- Job: takes the drive from a motor's worm and passes it to two flat gears in a floor robot.
- Datum: underside of this gear's hub, on its axis, mm.
- Turns on a fixed steel pin of 2 mm, between seats at heights -0.1 and 10.2.
- Worm: acetal, single start, module 1, pitch diameter 8. Its axis passes 14 from the pin at height 7.
- Driven gears: acetal, module 1, 20° pressure angle, teeth from height 0.3 to 3.8. One has 30 teeth at 22.5 from the pin, the other 28 teeth at 21.5.
- Worm speed 6,000 rpm. Torque on this gear 22 mN m running, 60 mN m for up to two seconds when blocked.
- Greased, closed housing.
- 200,000 a year.

The centre distances settle the teeth: 20 for the worm, 15 for the flat gears. Both rings are moulded in one piece, so no joint between them has to carry the 60 mN m.

The wheel is 5 mm wide, centred on the worm's axis, from height 4.5 to 9.5. It must lie above the driven gears because its tips would overlap them, and it clears them by 0.7 mm. The pinion fills the space below. At 7.5 mm radius the blocked torque puts 60 / 7.5 = 8 N on its teeth.

The worm and both driven gears are acetal, so this gear is PA6, a better partner for sliding than acetal on itself. The wheel's teeth are straight. A worm with 7° of lead still runs in them, and the mould opens without unscrewing.

A stepped core from above leaves about 1.5 to 2 mm behind the teeth, which keeps shrinkage even. The hub is 10 mm long with a 2.2 mm bore, so the gear stays upright under the worm's side thrust.

The model, in build123d:

```python
"""Step gear. Worm wheel over a pinion; z = 0 is the hub's underside."""

from functools import cache
from math import acos, cos, degrees, pi, radians, sin, tan
from build123d import *

THIN = 1.5  # webs under the stepped core
DRAFT = 1
RIB_DRAFT = 0.6
PLAY = 0.2  # between mouldings, and in running fits on the diameter
LEAD_IN = 0.3
MODULE = 1
PRESSURE_ANGLE = 20
BACKLASH = 0.2
STEP_TEETH = 15
WORM_TEETH = 20
SEAT_Z = 37.3
HUB_D = 5.6
GEAR_LIFT = 0.3
WORM_WHEEL_W = 5
STEP_HUB_L = 10
SPLIT_Z = 44.3  # the housing parts on the motor's axis
PIN_D = 2


def polar(r, angle, about=(0, 0)):
    return about[0] + r * cos(radians(angle)), about[1] + r * sin(radians(angle))


def lean(height, draft=DRAFT):
    return height * tan(radians(draft))


def discs(d, *places):
    with BuildSketch() as outline:
        with Locations(*places or [(0, 0)]):
            Circle(d / 2)
    return outline.sketch


def drafted(outline, z0, z1, draft=RIB_DRAFT, mode=Mode.ADD):
    """Extrudes an outline from z0 to z1; it narrows on the way by the draft."""
    body = extrude(outline, abs(z1 - z0), taper=draft, mode=Mode.PRIVATE)
    add((body if z1 > z0 else body.mirror(Plane.XY)).moved(Pos(0, 0, z0)), mode=mode)


def bore(d, z0, z1, *places, lead_in=LEAD_IN, draft=0):
    """Pin holes from z0 to z1, chamfered at z0."""
    step = lead_in if z1 > z0 else -lead_in
    with BuildPart() as pin:
        turned((0, z0), (d / 2 + lead_in, z0), (d / 2, z0 + step), (d / 2 - lean(abs(z1 - z0), draft), z1), (0, z1))
    with Locations(*places or [(0, 0)]):
        add(pin.part, mode=Mode.SUBTRACT)


def turned(*points, rounds=None, mode=Mode.ADD):
    """Revolves a section of (radius, height) points about z; rounds gives the radius at some of its corners."""
    with BuildSketch(Plane.XZ) as section:
        Polygon(*points, align=None)
        for k, radius in (rounds or {}).items():
            fillet(section.vertices().sort_by_distance((*points[k], 0))[0], radius)
    revolve(section.sketch, Axis.Z, mode=mode)


@cache
def gear_outline(module, teeth):
    """Involute spur teeth; the first lies on +x."""
    pitch = module * teeth / 2
    base, tip, root = pitch * cos(radians(PRESSURE_ANGLE)), pitch + module, pitch - 1.25 * module

    def flank(r, side):
        turn = lambda a: tan(a) - a
        half = module * (pi - BACKLASH) / 4 / pitch + turn(radians(PRESSURE_ANGLE)) - turn(acos(min(base / r, 1)))
        return polar(r, side * degrees(half))

    with BuildSketch() as tooth:
        with BuildLine():
            for side in (1, -1):
                ThreePointArc(flank(base, side), flank(pitch, side), flank(tip, side))
                Line(flank(root - module / 2, side), flank(base, side))
            Line(flank(tip, 1), flank(tip, -1))
            Line(flank(root - module / 2, 1), flank(root - module / 2, -1))
        make_face()
    with BuildSketch() as outline:
        Circle(root)
        with PolarLocations(0, teeth):
            add(tooth.sketch)
    return outline.sketch


def dished(inner, outer, z0, z1):
    """Cores a ring out of a wheel's face, from z0 to z1."""
    slope = lean(abs(z1 - z0), 3)
    turned((inner, z0), (outer, z0), (outer - slope, z1), (inner + slope, z1), mode=Mode.SUBTRACT)


step = SPLIT_Z - SEAT_Z - WORM_WHEEL_W / 2
top = step + WORM_WHEEL_W
with BuildPart() as gear:
    drafted(gear_outline(MODULE, STEP_TEETH), GEAR_LIFT, step, 0)
    drafted(gear_outline(MODULE, WORM_TEETH), step, top, 0)
    dished(1, 7, top, step + THIN)
    dished(1, 4.7, top, GEAR_LIFT + THIN)
    drafted(discs(HUB_D - 0.4), 0, STEP_HUB_L)
    bore(PIN_D + PLAY, 0, STEP_HUB_L)

result = gear.part
```
